Under each rail of a 4 m robot track stands one upright plate that carries the rail's seat and passes its load to six cross ribs. Measure from the middle of the bed's length and from its underside. The ribs are 8 mm thick, cross at ±380, ±1,140 and ±1,900 mm, and are slotted from above down to 95 mm. The seat's underside lies at 215 mm. Between the last two ribs at each end a horizontal tie plate meets the web from 180 to 185 mm up. A grommet for a 44 mm hole, with three leads in it, sits at −1,948 mm, 125 mm up. In an emergency stop two guide blocks, 750 mm apart, each press down with about 13 kN, or one of them with 17 kN. The bed should be light. We need 120 a year.

This is a long flat plate full of cut-outs, so I laser-cut it from 8 mm S235, which welds well to the ribs. It is 4,000 × 215 mm and fills the height up to the seat.

The six slots open downward, 95 mm high, to match the ribs' slots. That leaves the upper 120 mm unbroken over every rib, right under the load. They are 8.3 mm wide, so an 8 mm rib drops in with 0.3 mm of play.

Three windows of 195 × 125 mm lighten each of the five bays between ribs. They lie from 35 to 160 mm up, so 55 mm of plate remains above them, where the blocks press, and 35 mm below. Their tops stay 20 mm under the tie plate, which therefore gets an unbroken seam. Corners have a 25 mm radius. Both webs get the 44 mm lead hole, so there is only one piece to cut.

CAD program (CadQuery, mm):

```python
"""Web."""

import cadquery as cq

BED_L = 4000
BED_Z = 35  # underside
PLATE_T = 8  # webs, ribs, and the sides between their holes
FLOOR_Z = 230
FLOOR_T = 10  # the floor between its openings
SIDE_H = FLOOR_Z - FLOOR_T - BED_Z
FOOT_PITCH, FOOT_N = 760, 6
FOOT_YS = [(i - (FOOT_N - 1) / 2) * FOOT_PITCH for i in range(FOOT_N)]
WEB_WINDOW, WEB_WINDOW_PITCH = (195, 125), 235
WINDOW_R = 25
LAP_Z, LAP_W = 130, PLATE_T + 0.3  # webs and ribs slot into each other
SEAT_Z = 250
LEAD_Y = -1948
WEB_LEAD_Z = 160
LEAD_HOLE_D = 44

lap_h = LAP_Z - BED_Z
window_centres = [
    (y + FOOT_PITCH / 2 + i * WEB_WINDOW_PITCH, SIDE_H / 2 + 5)
    for y in FOOT_YS[:-1]
    for i in (-1, 0, 1)
]

windows = (
    cq.Workplane("XY")
    .pushPoints(window_centres)
    .rect(*WEB_WINDOW)
    .extrude(PLATE_T)
    .edges("|Z")
    .fillet(WINDOW_R)
)

web = (
    cq.Workplane("XY")
    .box(BED_L, SEAT_Z - BED_Z, PLATE_T, centered=(True, False, False))
    .pushPoints([(y, lap_h / 2) for y in FOOT_YS])
    .rect(LAP_W, lap_h)
    .cutThruAll()
    .cut(windows)
    .pushPoints([(LEAD_Y, WEB_LEAD_Z - BED_Z)])
    .circle(LEAD_HOLE_D / 2)
    .cutThruAll()
)

result = web
```
